- One half of a throttle grip on a handlebar's end. The other half closes against it on the plane through the bar's axis.
- Datum: bar axis; y up from the grip's lower end, x forward.
- Bar: 20 mm across, reaching y 62, with a 5 mm cross hole at y 18.
- Trigger pivot at (18, 124), lockout pivot at (-18, 98), on shared pins 4 x 20 mm. Their hubs are 8 mm wide. The levers swing 17 and 8 degrees and need stops.
- Each lever's spring needs a fixed post.
- Throttle cable: its 4 mm sheath ends at (-12, 80), with its centre 3 mm inside the other half; its 9 mm sleeve enters at x -17.
- Stop switch: snaps into a 12 mm hole in this half at (17, 146), for the thumb.
- Where the palm sits, the closed grip stays within 48 x 38 mm.
- Push of 50 N; sweat, petrol, rain.
- 60,000 a year.

Everything inside has to be located by the two halves, so the shell is one moulding in PA6-GF30 with 2.5 mm walls. The core half of the mould forms all the inner ribs and bosses.

Three 1.6 mm ribs hold the bar, and a 4.9 mm peg enters its cross hole. The grip then can't turn or pull off, and the screws needn't clamp hard.

Bosses leave 0.2 mm beside each lever hub, and their holes take half of each pin. Ribs standing edge on to the trigger's tail stop it at both ends. A post and the wall below the lockout's opening stop the lockout. A 2 mm rib in the other half takes the thrust of the cable's sheath; the matching rib here doesn't touch it. The sleeve's opening is 8 mm, so it pinches the 9 mm sleeve.

Three 3.5 x 13 mm tapping screws sit in 7.6 mm wells with 4 mm of plastic under the head, which leaves 9 mm of thread for the other half. A pan head of this size may itself be 7.0 mm across, so 7 mm wells would give the largest heads no clearance and could jam them. At 7.6 mm these heads have 0.3 mm all round, which still leaves about 1.3 mm of wall round the wells. The palm section is about 43 x 34 mm at its largest.

The model, in FreeCAD:

```python
"""Left grip shell."""

import FreeCAD as App
import Part
from FreeCAD import Vector
from math import atan2, copysign, cos, degrees, hypot, radians, sin, tan

WALL = 2.5
DRAFT = 1
BAR_D = 20
BAR_IN_GRIP = 62
BAR_PEG = (5, 18)
GRIP_ROWS = [(0, -26, 17, 17, 14), (10, -26, 17, 17, 14), (28, -26, 14.5, 15, 12), (56, -26, 14.5, 15.5, 12), (84, -27, 15, 15, 10),
             (116, -27, 17, 14.5, 8)]  # y, back, front, half width, corner
GRIP_HEAD = [(-28, 84, 5), (8, 102, 12), (34, 110, 9), (38, 142, 36), (12, 167, 25), (-16, 165, 9), (-32, 134, 30)]
GRIP_HALF = 17
GRIP_SCREWS = [(-15.5, 29), (-2, 70), (-5, 152)]
GRIP_SCREW_SEAT = 4
TRIGGER_AT, TRIGGER_ARM, TRIGGER_SWING = (18, 124), 30, 17
LOCKOUT_AT = (-18, 98)
LEVER_PIN = (4, 20)
LEVER_HUB = 4
LEVER_FACE = 6
COIL_R = 5.3
COIL_WIRE = 1
COIL_PEG = 12
SWITCH_AT, SWITCH_D, SLEEVE_D, SLEEVE_X, SHEATH_STOP = (17, 146), 12, 9, -17, 80


def polar(r, angle, about=(0, 0)):
    return about[0] + r * cos(radians(angle)), about[1] + r * sin(radians(angle))


def outline(points, z=0, inset=0):
    """A closed wire through (x, y) or (x, y, corner radius) points, counterclockwise, drawn in by the inset."""
    places = [Vector(p[0], p[1], z) for p in points]
    corners = []
    for i, point in enumerate(points):
        before = (places[i] - places[i - 1]).normalize()
        after = (places[(i + 1) % len(places)] - places[i]).normalize()
        inward = Vector(0, 0, 1).cross(before + after)
        corner = places[i] + inward * (inset / (1 + before.dot(after)))
        if len(point) == 2:
            corners.append([corner])
            continue
        half_turn = before.getAngle(after) / 2
        radius = point[2] - copysign(inset, before.cross(after).z)
        reach = radius * tan(half_turn)
        middle = corner + (after - before).normalize() * (radius / cos(half_turn) - radius)
        corners.append([corner - before * reach, middle, corner + after * reach])
    edges = []
    for i, corner in enumerate(corners):
        if len(corner) == 3:
            edges.append(Part.Arc(*corner).toShape())
        edges.append(Part.LineSegment(corner[-1], corners[(i + 1) % len(corners)][0]).toShape())
    return Part.Wire(edges)


def tapered(points, height, taper, inset=0):
    """A solid on the outline, narrowing by the taper toward its top."""
    top = outline(points, height, inset + height * tan(radians(taper)))
    return Part.makeLoft([outline(points, 0, inset), top], True, True)


def slot(length, width, z):
    """A wire round a slot along x, length from end to end."""
    r = width / 2
    s = length / 2 - r
    a, b, c, d = Vector(-s, -r, z), Vector(s, -r, z), Vector(s, r, z), Vector(-s, r, z)
    return Part.Wire([
        Part.LineSegment(a, b).toShape(),
        Part.Arc(b, Vector(s + r, 0, z), c).toShape(),
        Part.LineSegment(c, d).toShape(),
        Part.Arc(d, Vector(-s - r, 0, z), a).toShape(),
    ])


def bosses(places, d, start, end, draft=0):
    """Round bosses, d across at start, narrowing by the draft toward end."""
    length = abs(end - start)
    tip = d / 2 - length * tan(radians(draft))
    axis = Vector(0, 0, 1 if end > start else -1)
    solids = []
    for x, y in places:
        base = Vector(x, y, start)
        if draft:
            solids.append(Part.makeCone(d / 2, tip, length, base, axis))
        else:
            solids.append(Part.makeCylinder(d / 2, length, base, axis))
    return Part.makeCompound(solids)


def grip_form(inset=0):
    """The right half of the control grip, solid; inset gives the room inside."""
    height = GRIP_HALF - inset
    head = tapered(GRIP_HEAD, height, 3, inset)
    head = head.makeFillet(3.8 - inset, [e for e in head.Edges if e.CenterOfMass.z > height - 0.1])
    sections = []
    for y, back, front, half, corner in GRIP_ROWS:
        section = outline([(back + inset, -5), (front - inset, -5), (front - inset - 1, half - inset + y / 38, corner - inset),
                           (back + inset + 1, half - inset + y / 38, corner - inset)], -max(y, inset))
        sections.append(section.rotated(Vector(0, 0, 0), Vector(1, 0, 0), 90 - 1.5))
    handle = Part.makeLoft(sections, True, False, False, 8)
    upper = Part.makeBox(400, 400, 100, Vector(-200, -200, 0))
    return head.fuse(handle).common(upper).removeSplitter()


def lever_point(pivot, x, y, swing=0):
    return polar(hypot(x, y), degrees(atan2(y, x)) + swing, pivot)


PEG_OFFSET = COIL_R + COIL_WIRE / 2 + 2
TRIGGER_STOPS = [[lever_point(TRIGGER_AT, -23, side * y, swing) for y in (8.5, 5.5)] for side, swing in ((-1, 0), (1, -TRIGGER_SWING))]
SPRING_PEGS = [lever_point(TRIGGER_AT, -COIL_PEG, PEG_OFFSET), lever_point(LOCKOUT_AT, COIL_PEG, PEG_OFFSET)]


def grip_openings():
    """Room for the trigger, the lockout, the handlebar and the cable sleeve."""
    along = Vector(0, 1, 0)
    return Part.makeCompound([
        tapered([(6, 64), (36, 64), (29, 114), (6, 114)], LEVER_FACE + 0.4, 2),
        tapered([(-36, 49), (-20, 49), (-20, 95), (-36, 95)], LEVER_FACE + 0.4, 2),  # the lockout's tip lands on the shell below this
        Part.makeCylinder(BAR_D / 2, BAR_IN_GRIP + 1, Vector(0, -1, 0), along),
        Part.makeCylinder((SLEEVE_D - 1) / 2, 6 + 1, Vector(SLEEVE_X, -1, 0), along),  # pinches the sleeve
    ])


def grip_ribs():
    """Ribs across the shell, thickening away from the parting face."""
    flare = 2 * GRIP_HALF * tan(radians(0.6))
    ribs = []
    plates = [(1, y, 20, 1.6) for y in (BAR_PEG[1], 40, BAR_IN_GRIP - 5)]  # ribs that hold the bar
    plates.append((-8, SHEATH_STOP, 16, 2))  # in the other shell, the throttle cable's sheath bears on this one
    for x, y, length, width in plates:
        left, right, low, high = x - length / 2, x + length / 2, y - width / 2, y + width / 2
        ribs.append(tapered([(left, low), (right, low), (right, high), (left, high)], GRIP_HALF, -0.6))
    for (x, y), (end_x, end_y) in TRIGGER_STOPS:  # these stand edge on to the trigger's tail
        length = 2 * hypot(end_x - x, end_y - y) + 2.9
        angle = degrees(atan2(end_y - y, end_x - x))
        rib = Part.makeLoft([slot(length, 2.9, 0), slot(length + flare, 2.9 + flare, GRIP_HALF)], True, True)
        ribs.append(rib.rotated(Vector(0, 0, 0), Vector(0, 0, 1), angle).translated(Vector(x, y, 0)))
    return ribs[0].multiFuse(ribs[1:])


def grip_shell():
    """What the two shells share, as the right one."""
    inside = (
        grip_ribs()
        .cut(bosses([(TRIGGER_AT[0] - TRIGGER_ARM, SHEATH_STOP)], 2.8, 0, 4, DRAFT))
        .fuse(bosses([lever_point(LOCKOUT_AT, 19, -12)], 3.95, 0, GRIP_HALF, -0.5))
        .fuse(bosses(SPRING_PEGS, 3.9, LEVER_HUB + 0.2, GRIP_HALF, -0.5))
        .fuse(bosses([TRIGGER_AT, LOCKOUT_AT], 8, LEVER_HUB + 0.2, GRIP_HALF, -0.5))
        .fuse(bosses(GRIP_SCREWS, 8, 0, GRIP_HALF, -0.5))
        .common(grip_form(WALL / 2))
        .removeSplitter()
    )
    return (
        grip_form()
        .cut(grip_form(WALL))
        .fuse(inside)
        .removeSplitter()
        .cut(grip_openings())
        .fuse(bosses([(0, BAR_PEG[1])], BAR_PEG[0] - 0.1, 14.5, 7, 0.5))
        .cut(bosses([TRIGGER_AT, LOCKOUT_AT], LEVER_PIN[0], 0, LEVER_PIN[1] / 2 + 0.3))
        .removeSplitter()
    )


wells = grip_form(WALL / 3).common(bosses(GRIP_SCREWS, 10.4, 1.5, GRIP_HALF, -0.5))
part = (
    grip_shell()
    .fuse(wells)
    .removeSplitter()
    .cut(bosses(GRIP_SCREWS, 7.6, GRIP_SCREW_SEAT, GRIP_HALF + 1, -DRAFT))  # clears a screw head 7 mm across
    .cut(bosses(GRIP_SCREWS, 3.8, 0, GRIP_SCREW_SEAT))
    .cut(bosses([SWITCH_AT], SWITCH_D, 10, GRIP_HALF))
    .removeSplitter()
)

result = part.mirror(Vector(0, 0, 0), Vector(0, 0, 1))
Part.show(result)
```
